The first gear of a small toy's drive sits on a knurled motor shaft 0.8 mm in diameter that stands 4 mm out of the motor's face, turns at up to 22,000 rpm either way and gives 0.3 mN·m at stall. It drives a 27-tooth acetal wheel of module 0.3, 20° pressure angle and −0.45 profile shift, 5.4 mm away, whose 1.5 mm wide teeth lie 2.3 to 3.8 mm from the motor's face; the ratio is 3 to 1, and a wall stands 5.2 mm from that face. It runs in grease, is pushed on by hand tool without measuring, and 100,000 are needed a year.

Three to one against 27 teeth means 9 teeth. So few would be undercut at standard proportions, so the profile is shifted by +0.45, which matches the wheel's −0.45 and keeps the 5.4 mm centres. The tip diameter becomes 3.5 mm and the root 2.1 mm, leaving about 0.67 mm of wall round the shaft.

Acetal runs well in grease, and the load is tiny: 0.3 mN·m / 1.35 mm = 0.22 N at the teeth. Moulding gives teeth and bore in one half of the tool.

The bore is 0.78 mm for a press fit and is blind, with a 0.6 mm floor. The worker pushes until the shaft bottoms, and the gear is in place. At 2.5 mm long it then covers 2.1 to 4.6 mm from the motor, past both edges of the wheel and clear of the wall.

The part in CadQuery (millimetres):

```python
"""Pinion. Pressed on until the shaft bottoms in it.

z = 0 is the closed end, 4.6 mm from the motor's face once fitted; z runs toward the motor.
"""

import math
import cadquery as cq

MODULE, PINION_TEETH, SHIFT, BACKLASH = 0.3, 9, 0.45, 0.08
DEPTHS = (0.87, 1.4)  # addendum and dedendum in modules; tip clearance 0.1; contact ratio 1.35, and 1.12 with all play taken up
SHAFT_D = 0.8
PINION_L = 2.5
PINION_FLOOR = 0.6
PRESS = 0.02


def teeth(count, shift):
    """An involute gear's outline with 20 degrees of pressure angle and one tooth on +x."""
    pitch, alpha = MODULE * count / 2, math.radians(20)
    base, tip, root = pitch * math.cos(alpha), pitch + MODULE * (DEPTHS[0] + shift), pitch - MODULE * (DEPTHS[1] - shift)
    involute = lambda a: math.tan(a) - a
    half = lambda r: (MODULE * (math.pi / 2 + 2 * shift * math.tan(alpha)) - BACKLASH / 2) / (2 * pitch) + involute(alpha) - involute(math.acos(min(base / r, 1)))
    at = lambda r, a: (r * math.cos(a), r * math.sin(a))
    step, start = 2 * math.pi / count, max(base, root)
    middle = (start + tip) / 2
    outline = cq.Workplane("XY").moveTo(*at(root, -half(start)))
    for k in range(count):
        a = k * step
        outline = (
            outline.lineTo(*at(start, a - half(start)))
            .threePointArc(at(middle, a - half(middle)), at(tip, a - half(tip)))
            .lineTo(*at(tip, a + half(tip)))
            .threePointArc(at(middle, a + half(middle)), at(start, a + half(start)))
            .lineTo(*at(root, a + half(start)))
            .lineTo(*at(root, a + step - half(start)))
        )
    return outline.close()


result = (
    teeth(PINION_TEETH, SHIFT)
    .extrude(PINION_L)
    .faces(">Z")
    .workplane(origin=(0, 0, PINION_L))
    .hole(SHAFT_D - PRESS, PINION_L - PINION_FLOOR)
    # The chamfer at the mouth of the hole
    .faces(">Z")
    .edges(cq.selectors.NearestToPointSelector((0, 0, PINION_L)))
    .chamfer(0.15)
)
```
